Five pins act as the teeth of a track's drive wheel. The wheel is an HDPE disc 25 mm thick. Each pin sits in a 12 mm hole through it and pushes rubber lugs on both sides.

From the disc's middle, the lugs extend from 14 to 33.5 mm on each side. They almost brush the disc's faces, so whatever keeps the pin in place must lie inside the recess round the hole, 20 mm wide and 2 mm deep, on each face.

One pin can carry the wheel's whole 443 N, and sometimes on one side only, 24 mm from the middle. The rubber slides on the pin as it enters and leaves. Pins are put in from the outboard side and must not creep out either way.

The pin runs wet, with grit. We use 100 a year.

Wet, gritty rubbing rules out a plated surface, so the pin is bare stainless 303, which also turns well. It starts as 13 mm hexagon bar, and the unturned end stays as a head.

The body is 12.08 mm, a press fit in the plastic hole. It reaches 35 mm each side of the middle, 1.5 mm past the lugs, and the 5 mm head starts only there. The other end tapers to 8 mm over 5 mm to find the hole when pressed in.

A press fit in HDPE relaxes, so a circlip on each side stops the pin creeping. Their 11.5 mm grooves begin 10.7 mm from the middle, which puts the clips inside the recesses with 0.2 mm of play.

With one side loaded, bending near the groove is 443 N × 13.5 mm = 6 N m, or 40 MPa in 11.5 mm. That is far below the steel's yield.

The part in FreeCAD (millimetres):

```python
"""Drive pin. One tooth of the drive wheel, for both lug rows; the disc's middle is z = 0."""

import math

import FreeCAD as App
import Part
from FreeCAD import Vector

DISC_T = 25
PIN_OUT = 22.5  # the drive pins stand this far out of each face, so that their heads clear the lugs
PIN_D, PIN_FLATS, PIN_HEAD, PIN_TIP_D, PIN_TIP_L = 12, 13, 5, 8, 5
PIN_PRESS, PIN_GROOVE, PIN_PLAY = 0.08, (11.5, 1.1), 0.2  # pressed through the disc, with a circlip DIN 471 for 12 on each side
PIN_RECESS = 2
PIN_CLIP_OFF = DISC_T / 2 - PIN_RECESS + PIN_PLAY

reach, radius = DISC_T / 2 + PIN_OUT, (PIN_D + PIN_PRESS) / 2

corner = PIN_FLATS / 2 / math.cos(math.pi / 6)
points = [Vector(corner * math.cos(i * math.pi / 3), corner * math.sin(i * math.pi / 3), reach) for i in range(6)]
head = Part.Face(Part.makePolygon(points + points[:1])).extrude(Vector(0, 0, PIN_HEAD))
head = head.common(Part.makeCone(PIN_D / 2 + PIN_HEAD, PIN_D / 2, PIN_HEAD, Vector(0, 0, reach)))

shank = Part.makeCylinder(radius, 2 * reach, Vector(0, 0, -reach))
tip = Part.makeCone(PIN_TIP_D / 2, radius, PIN_TIP_L, Vector(0, 0, -reach - PIN_TIP_L))
pin = shank.multiFuse([head, tip]).removeSplitter()

for z in (PIN_CLIP_OFF, -PIN_CLIP_OFF - PIN_GROOVE[1]):
    groove = Part.makeCylinder(PIN_D, PIN_GROOVE[1], Vector(0, 0, z))
    groove = groove.cut(Part.makeCylinder(PIN_GROOVE[0] / 2, PIN_GROOVE[1], Vector(0, 0, z)))
    pin = pin.cut(groove)

result = pin
Part.show(result)
```
